This screw clamps a small food-type press to a table 15 to 30 mm thick, with 1,200 N. All heights are below the table's top.

It runs up through an aluminium boss threaded M10 x 1.5, which extends from 47.5 to 66 mm. On its upper end turns a steel washer 3 mm thick with a 6.4 mm bore, kept on by a DIN 6799 size 5 clip, 0.7 mm thick. A plastic pad snapped over the washer meets the table 6.5 mm above the washer's underside. The washer and clip go on after the screw has passed through the boss. A 5 mm steel bar slides through the lower end to turn it, and needs about 2.4 N m. The press lives in damp rooms. Make 20,000 a year.

Cold heading suits a plain steel pin at 20,000 a year, so the screw is C10C with a rolled thread, nickel plated against damp. At 1,200 N the thread's core sees about 1,200 / 52 = 23 MPa.

The thread runs from 17.5 to 72 mm above the lower end. Through an 18.5 mm boss that gives about 35 mm of travel and takes tables from 5 to 40 mm, with room to spare at both limits.

At the top the screw steps down to a 6 mm pin, 5.2 mm long. The step pushes on the washer, and the washer turns on the pin. A groove 5 mm across starts 3.3 mm above the step, so the clip leaves the 3 mm washer 0.3 mm of play. The pad's weight rests on the step, and the clip carries only the pull of a pad that sticks to the table as the screw is lowered.

The lower head bulges to 12.5 mm over 16 mm of length. That leaves metal round the 5.2 mm cross hole for the bar.

CAD program (FreeCAD, mm):

```python
"""Clamp screw. z = 0 is its lower end, and +z points up to the table. The rolled thread starts one pitch above the head."""

import FreeCAD as App
import Part
from FreeCAD import Vector

CLAMP_THREAD = 10
CLAMP_PITCH = 1.5
CLAMP_L = 72
CLAMP_HEAD_D = 12.5
CLAMP_HEAD_L = 16
BAR_AT = 7.5
BAR_HOLE = 5.2
CLAMP_HEAD = [(CLAMP_HEAD_D / 2 - 1.2, 0), (CLAMP_HEAD_D / 2, CLAMP_HEAD_L / 2), (CLAMP_HEAD_D / 2 - 1.2, CLAMP_HEAD_L)]
PIN_D, PIN_L, CLIP_AT = 6, 5.2, 3.3  # the swivel washer turns on this pin, under an E-clip
CLIP_BORE = 5
CLIP_GROOVE_W = 0.75


def turned(points):
    """The solid of a half section: (r, z) about Z."""
    outline = [Vector(x, 0, z) for x, z in points]
    section = Part.Face(Part.makePolygon(outline + outline[:1]))
    return section.revolve(Vector(0, 0, 0), Vector(0, 0, 1), 360)


def groove(r, d, start, end):
    """Points (r, z) of a ring groove of diameter d in a shank of radius r."""
    return [(r, start), (d / 2, start), (d / 2, end), (r, end)]


def bulged(foot, belly, top):
    """A head about Z, whose flank is an arc through three points (r, z)."""
    a, b, c = [Vector(x, 0, z) for x, z in (foot, belly, top)]
    flank = Part.Arc(a, b, c).toShape()
    rest = Part.makePolygon([c, Vector(0, 0, c.z), Vector(0, 0, a.z), a])
    section = Part.Face(Part.Wire([flank] + rest.Edges))
    return section.revolve(Vector(0, 0, 0), Vector(0, 0, 1), 360)


r, start, pin, clip = CLAMP_THREAD / 2, CLAMP_HEAD_L + CLAMP_PITCH, PIN_D / 2, CLAMP_L + CLIP_AT
shank = turned([(0, CLAMP_HEAD_L), (r - 0.5, CLAMP_HEAD_L), (r - 0.5, start), (r, start + 0.5), (r, CLAMP_L - 0.6), (r - 0.6, CLAMP_L),
                (pin, CLAMP_L), *groove(pin, CLIP_BORE, clip, clip + CLIP_GROOVE_W), (pin, CLAMP_L + PIN_L), (0, CLAMP_L + PIN_L)])
bar_hole = Part.makeCylinder(BAR_HOLE / 2, 2 * CLAMP_HEAD_D, Vector(-CLAMP_HEAD_D, 0, BAR_AT), Vector(1, 0, 0))

result = bulged(*CLAMP_HEAD).fuse(shank).cut(bar_hole)
Part.show(result)
```
